- The power button of a classroom robot's controller: it passes a finger's push to a latching switch inside the case.
- Datum: the front face of the switch's body, distances outward.
- The switch's stem is 2.8 mm square, ends at 7.0 and moves in by 1.8.
- The case wall lies from 7.3 to 9.3, with a round hole 7 mm across in line with the stem.
- It must still be felt above the wall when pushed fully in.
- It is fitted from outside, after the case is closed, and must not fall off.
- Pupils use it several times a lesson. Annual need: 5,000.

Fitting from outside means that the button must pass the 7 mm hole and grip the stem by a push alone. I make it a plain round cap, 6.3 mm across at the outer end and 6.5 at the inner, so it runs free in the hole.

It reaches from 3.0 to 11.8 mm. That leaves it 2.5 mm proud of the wall, and 0.7 when fully pressed. Inside, 1.2 mm remain to the switch's body, so the switch's own stop ends the stroke.

The stem enters a square pocket 4 mm deep with 0.05 play a side. Four small ribs in it are crushed by 0.12 each, which gives a firm grip without a tight tolerance on the whole square. A narrower core beyond the pocket thins the middle against sink marks, and leaves a 2 mm end. ABS suits the press fit, and the shape draws from a simple injection mould.

The part in FreeCAD (millimetres):

```python
"""Button. Along z, from its open end."""

import math
import FreeCAD as App
import Part
from FreeCAD import Vector

RIB_R, RIB_PLAY, RIB_CRUSH = 0.35, 0.05, 0.12  # crush ribs of the press fits, a side
SWITCH_STEM = 2.8
BUTTON_D, BUTTON_X = 6.5, (-53.3, -44.5)


def tan(degrees):
    return math.tan(math.radians(degrees))


def taper(free, root, d, draft=0.6):
    """A boss or a core pin, d across at its free end."""
    way = Vector(*root) - Vector(*free)
    return Part.makeCone(d / 2, d / 2 + way.Length * tan(draft), way.Length, Vector(*free), way)


length = BUTTON_X[1] - BUTTON_X[0]
button = taper((0, 0, length), (0, 0, 0), BUTTON_D - 0.2)
button = button.makeChamfer(0.4, [e for e in button.Edges if e.CenterOfMass.z > length - 0.01])

side = SWITCH_STEM + 2 * RIB_PLAY
socket = Part.makeBox(side, side, 4, Vector(-side / 2, -side / 2, 0))
rib = Part.makeCylinder(RIB_R, 4, Vector(SWITCH_STEM / 2 + RIB_R - RIB_CRUSH, 0, 0))
for i in range(4):
    socket = socket.cut(rib.rotated(Vector(0, 0, 0), Vector(0, 0, 1), 90 * i))
button = button.cut(socket)
button = button.cut(taper((0, 0, length - 2), (0, 0, 3), SWITCH_STEM - 0.4))

result = button
Part.show(result)
```
